Design the serving tray for a canteen robot; each robot has three, so 9,000 a year. It carries up to 13 kg of dishes, some of them hot, and gets knocked and wiped daily. The robot brakes at 1.2 m/s², and dishes must not slide off. A loose silicone mat, 1.6 mm thick, lies in it.

The tray rests on two aluminium rails. From the tray's centre they lie at x = ±194 mm, each 24 wide and 400 long, with M4 threads at y = -170, 0 and 170. Uprights stand at both sides with 436 mm clear between them. Guests reach in from the front and rear.

The usable area must be at least 370 x 430 mm. Nothing may hang more than 20 mm below the tops of the rails, as dishes stand underneath.

Moulding gives floor, rim and ribs in one shot, and 9,000 a year pays for the tool. PC-ABS stands knocks and warm plates better than plain ABS.

At 430 x 502 mm the tray leaves 3 mm to each upright. Inside the 4 mm lips about 420 x 490 mm is usable. Measured from the floor's underside, the side lips stand 19 mm high and the end lips 14, where guests reach over them; at the corners the rim drops to 6.5 mm.

The floor is 3.5 mm thick. Nine cross ribs, 2 mm thick and 12 deep, run 50 mm apart between the rails, with four lengthwise ribs to tie them. A 50 mm strip with its rib carries 13 N over 388 mm: about 5 MPa and 2.5 mm of sag under a spread 13 kg. The ribs stop 1 mm short of the rails, so the floor itself lies on them.

Six countersunk holes keep the M4 heads below the mat. The side lips also have four 3 mm holes.

The model, in CadQuery:

```python
"""Tray."""

import math
import cadquery as cq

DRAFT = 1
TRAY_W, TRAY_L, TRAY_R, TRAY_T = 430, 502, 65, 3.5
TRAY_RIM, TRAY_SKIRT, LIP_T = 6.5, 2, 4
END_LIP, SIDE_LIP, LIP_HOLE_Y = (150, 14), (186, 19), 147  # half length, height
TRAY_RIB, TRAY_RIB_PITCH = 12, 50
RAIL_X = 194
RAIL_W = 24
RAIL_SCREWS = (-170, 0, 170)
SIDES = (1, -1)


def tan(degrees):
    return math.tan(math.radians(degrees))


def outline(inset):
    """The tray's outline moved inward by inset."""
    return cq.Sketch().rect(TRAY_W - 2 * inset, TRAY_L - 2 * inset).vertices().fillet(TRAY_R - inset)


def drafted(inset, z, height, angle=DRAFT):
    """A block of the tray's outline that narrows away from the level z."""
    end = outline(inset + abs(height) * tan(angle)).moved(cq.Location(cq.Vector(0, 0, height)))
    return cq.Workplane("XY", origin=(0, 0, z)).placeSketch(outline(inset), end).loft(ruled=True)


def rib(x, y, w, l, angle=0.5):
    """A drafted rib that hangs from the tray's floor."""
    height = TRAY_RIB + 0.5
    d = 2 * height * tan(angle)
    return (
        cq.Workplane("XY", origin=(x, y, 0.5))
        .rect(w, l)
        .workplane(offset=-height)
        .rect(w - d, l - d)
        .loft(ruled=True)
    )


def lip(plane, half, top):
    """The height of two opposite lips, as one bar across the tray."""
    return (
        cq.Workplane(plane)
        .polyline([(-half - 1, 1), (half + 1, 1), (half, top), (-half, top)])
        .close()
        .extrude(300, both=True)
        .edges(">Z")
        .edges("|X" if plane == "YZ" else "|Y")
        .fillet(4)
    )


heights = (
    cq.Workplane("XY", origin=(0, 0, -10))
    .box(600, 600, TRAY_RIM + 10, centered=(True, True, False))
    .union(lip("YZ", *SIDE_LIP))
    .union(lip("XZ", *END_LIP))
)
tray = (
    drafted(0, -TRAY_SKIRT, 30)
    .intersect(heights)
    .cut(drafted(LIP_T, TRAY_T, 30, -DRAFT))
    .cut(drafted(LIP_T - 1, 0, -5, -DRAFT))
)

reach = RAIL_X - RAIL_W / 2 - 1
for k in range(-4, 5):
    tray = tray.union(rib(0, k * TRAY_RIB_PITCH, 2 * reach, 2))
for x in (-reach + 5, -60, 60, reach - 5):
    tray = tray.union(rib(x, 0, 2, 2 * (4 * TRAY_RIB_PITCH + 12)))

lip_holes = (
    cq.Workplane("YZ")
    .pushPoints([(y, SIDE_LIP[1] - 7) for y in (-LIP_HOLE_Y, LIP_HOLE_Y)])
    .circle(3 / 2)
    .extrude(TRAY_W / 2 + 1, both=True)
)
tray = (
    tray.cut(lip_holes)
    .copyWorkplane(cq.Workplane("XY", origin=(0, 0, TRAY_T)))
    .pushPoints([(s * RAIL_X, y) for s in SIDES for y in RAIL_SCREWS])
    .cskHole(4.5, 9, 90)
)

result = tray
```
